The deck carries a cargo drone's batteries and electronics, about 50 kg, in rain. It drops in through a 959 mm square opening.

Origin at its centre, x right, y rear; its sides face the diagonals. M5 bolts go to bearers below at (±373, ±82 and ±212), the same with x and y swapped, and at (±68 and ±204, ±150). M5 screws go to frame plates 591 mm out on both axes, and 424 mm out toward each side, ±165 along it. Those plates fill 104 to 194 mm from each side's middle, and everything beyond 404.

Packs, 110 x 560, stand at x ±68 and ±204, with sockets 36 x 22 at 30 mm right of each, y -315. Controllers, 68 x 130, stand at x ±443 and ±513 and blow down at y -47. A power box at y 375 sends sixteen leads down. Arm sockets, 16 x 40, sit 416 mm out on the diagonals. The controllers' leads go down at y ±18. Each pack's rear hook takes M5 bolts 38 mm to either side of the pack's middle, y 293, and its thumb screw an M6 clinch nut 34 mm left of it, y -306. Two radios at (±85, 480) have their antennas below the deck, signal leads go down at (±32, 490), and a bus splitter at (0, -235) and a radar altimeter at (136, -40) hang underneath.

Nearly everything here is a hole in a known place, so the deck is one laser-cut sheet of 5052-H32, which folds well. The bearers and frame plates carry it at many points, so 1.5 mm is enough. At 880 mm across the sides it drops through the opening with about 40 mm to spare all round.

The free edges get lips folded 25 mm down. They can't run the whole side, because the frame's plates lie right under the sheet. Each of the eight lips therefore spans 200 to 398 mm from the side's middle and clears the plates by 6 mm at both ends.

Three windows under each pack, 76 mm wide and 430 mm long together, save about 0.5 kg over the four packs. The sixteen lead holes are 19 mm, the controllers get 38 x 30 mm outlets, and the sockets have 0.5 mm clearance all round. Powder coating protects the sheet from rain.

The part in CadQuery (millimetres):

```python
"""Deck."""

import math
import cadquery as cq

BEARER_R = 373
BEARER_BOLTS = (-212, -82, 82, 212)
PACK_BEARER_Y = 150
DECK_T = 1.5
DECK_HALF = 440
DECK_LIP, DECK_LIP_SPAN = 25, (200, 398)
GUSSET_SCREW = 591
DECK_TAB_SCREW = (424, 165)
PACK_X = (-204, -68, 68, 204)
PACK_PITCH = PACK_X[1] - PACK_X[0]
TRAY_WINDOW_W, TRAY_WINDOWS = 76, ((-222, 90), (0, 250), (222, 90))  # middle and length of each
HOOK_BOLT = (38, 293)
PACK_FOOT_SCREW = (-34, -306)
HOOD_X = 30
LEAD_Y = -315
PACK_PLUG = (36, 22, 10)
SOCKET_SCREWS = 40
ESC_X = (443, 513)
ESC_SCREWS = (48, 110)
ESC_BLOCK = (38, 14, 5)
ESC_BLOCK_Y = 18
ESC_OUTLET, ESC_OUTLET_Y = (38, 30), -47  # a controller's cooling air leaves down through the deck here
ESC_MID = sum(ESC_X) / 2
ROOT_OUT = 416
ROOT_BODY = (16, 40, 10)
ROOT_SCREWS = 56
POWER_Y = 375
DECK_LEAD_HOLE = 19
POWER_FIXINGS = (300, 52)
LUG_OFFSET = 17
PACK_PAIRS, DRIVE_PAIRS, PAIR = (-48, -24, 24, 48), (-133, -109, 109, 133), 12  # x of each pair of heavy leads; its minus is on the left
BARS = {  # y, x of its ends, posts, lugs and fuses, the side on which the lugs' barrels hang
    "minus": (335, (-148, 136), (-88, 88), [x - PAIR / 2 for x in PACK_PAIRS + DRIVE_PAIRS], (), -1),
    "pack": (373, (-68, 124), (-60, 116), [x + PAIR / 2 for x in PACK_PAIRS], (70, 85, 100), -1),
    "drive": (411, (-136, 148), (-65, 65), [x + PAIR / 2 for x in DRIVE_PAIRS], (45,), 1),
}
UNIT_SCREWS = 54
PORT_HOLE = 20
DECK_PORT = (32, 490)
RADIO_AT = (85, 480)
RADIO_SCREWS = 44
WHIP_D = 10
SPLITTER_AT = (0, -235)
RADAR_AT = (PACK_PITCH, -40)
CLEAR = {3: 3.4, 4: 4.5, 5: 5.5, 6: 6.6, 8: 9}  # clearance holes
CLINCH_HOLE = 8.7
BOTH = (1, -1)


def sin(degrees):
    return math.sin(math.radians(degrees))


def cos(degrees):
    return math.cos(math.radians(degrees))


def turned(point, degrees):
    return (point[0] * cos(degrees) - point[1] * sin(degrees), point[0] * sin(degrees) + point[1] * cos(degrees))


def grid(size):
    return [(i * size[0] / 2, j * size[1] / 2) for i in BOTH for j in BOTH]


def ring(pcd, count, start=0):
    return [turned((pcd / 2, 0), start + 360 * k / count) for k in range(count)]


def lip(x, y, length, height, t, r):
    """A flange bent down from the sheet's +x side: x is where the bend begins, y the middle of its length."""
    outer, inner, axis = r + t, r, -r
    return (
        cq.Workplane("XZ", origin=(x, y, 0))
        .moveTo(0, t)
        .threePointArc((outer * sin(45), axis + outer * cos(45)), (outer, axis))
        .lineTo(outer, t - height)
        .lineTo(inner, t - height)
        .lineTo(inner, axis)
        .threePointArc((inner * sin(45), axis + inner * cos(45)), (0, 0))
        .close()
        .extrude(length / 2, both=True)
    )


def esc_holes():
    """Screws, lead blocks and air outlets of one pair of controllers, about its middle."""
    middles = [x - ESC_MID for x in ESC_X]
    return [(m + x, y) for m in middles for x, y in grid(ESC_SCREWS)], [(m, s * ESC_BLOCK_Y) for m in middles for s in BOTH], [(m, ESC_OUTLET_Y) for m in middles]


def per_pack(points, places=PACK_X):
    return [(x + dx, y) for x in places for dx, y in points]


def at(points):
    return cq.Workplane("XY").pushPoints(points)


def rounded(places, width, length, r):
    """Cutters for rounded rectangular openings through the sheet."""
    return places.rect(width, length).extrude(DECK_T).edges("|Z").fillet(r)


LUG_BARRELS = [(x, y + side * LUG_OFFSET) for y, _, _, lugs, _, side in BARS.values() for x in lugs]
DECK_BOLTS = [turned((BEARER_R, y), 90 * k) for k in range(4) for y in BEARER_BOLTS]
DECK_SCREWS = [turned((DECK_TAB_SCREW[0], s * DECK_TAB_SCREW[1]), 90 * k - 45) for k in range(4) for s in BOTH] + ring(2 * GUSSET_SCREW, 4)
POWER_FEET = [(x, POWER_Y + y) for x, y in grid(POWER_FIXINGS)]
TRAY_HOLES, HOOK_HOLES = [(0, s * PACK_BEARER_Y) for s in BOTH], [(s * HOOK_BOLT[0], HOOK_BOLT[1]) for s in BOTH]
SOCKET_HOLES = [(HOOD_X, LEAD_Y + s * SOCKET_SCREWS / 2) for s in BOTH]
TRAY_BOLTS, HOOK_BOLTS, FOOT_SCREWS, SOCKET_FIXINGS = [per_pack(points) for points in (TRAY_HOLES, HOOK_HOLES, [PACK_FOOT_SCREW], SOCKET_HOLES)]
ROOT_FIXINGS = [turned((ROOT_OUT, s * ROOT_SCREWS / 2), 90 * k - 45) for k in range(4) for s in BOTH]
SPLITTER_SCREWS, RADAR_SCREWS = [[(x, y + s * UNIT_SCREWS / 2) for s in BOTH] for x, y in (SPLITTER_AT, RADAR_AT)]
RADIO_SPOTS, DECK_PORTS = [[(s * x, y) for s in BOTH] for x, y in (RADIO_AT, DECK_PORT)]
RADIO_FIXINGS = [(x + s * RADIO_SCREWS / 2, y) for x, y in RADIO_SPOTS for s in BOTH]
ESC_FIXINGS, ESC_BLOCKS, ESC_OUTLETS = [per_pack(points, (ESC_MID, -ESC_MID)) for points in esc_holes()]


flat = DECK_HALF - 2 * DECK_T
deck = (
    cq.Workplane("XY")
    .polygon(4, 2 * flat * math.sqrt(2))
    .extrude(DECK_T)
    .edges("|Z")
    .fillet(12)
)

# round holes
for points, d in ((DECK_BOLTS + DECK_SCREWS + TRAY_BOLTS + HOOK_BOLTS + POWER_FEET, CLEAR[5]),
                  (ROOT_FIXINGS + SOCKET_FIXINGS + SPLITTER_SCREWS + RADAR_SCREWS + RADIO_FIXINGS + ESC_FIXINGS, CLEAR[4]),
                  (FOOT_SCREWS, CLINCH_HOLE), (LUG_BARRELS, DECK_LEAD_HOLE), (DECK_PORTS, PORT_HOLE), (RADIO_SPOTS, WHIP_D + 2)):
    deck = deck.cut(at(points).circle(d / 2).extrude(DECK_T))

# lead blocks and air outlets of the controllers
deck = deck.cut(rounded(at(ESC_BLOCKS), ESC_BLOCK[0] + 2, ESC_BLOCK[1] + 2, 4))
deck = deck.cut(rounded(at(ESC_OUTLETS), *ESC_OUTLET, 3))

# windows under the packs, and the way for their sockets
for y, length in TRAY_WINDOWS:
    deck = deck.cut(rounded(at(per_pack([(0, y)])), TRAY_WINDOW_W, length, 10))
deck = deck.cut(rounded(at(per_pack([(HOOD_X, LEAD_Y)])), PACK_PLUG[0] + 1, PACK_PLUG[1] + 1, 4.5))

roots = cq.Workplane("XY").polarArray(ROOT_OUT, 45, 360, 4)
deck = deck.cut(rounded(roots, ROOT_BODY[0] + 1, ROOT_BODY[1] + 1, 3))

for angle in range(45, 360, 90):
    for s in BOTH:
        flange = lip(flat, s * sum(DECK_LIP_SPAN) / 2, DECK_LIP_SPAN[1] - DECK_LIP_SPAN[0], DECK_LIP, DECK_T, DECK_T)
        deck = deck.union(flange.rotate((0, 0, 0), (0, 0, 1), angle))

result = deck
```
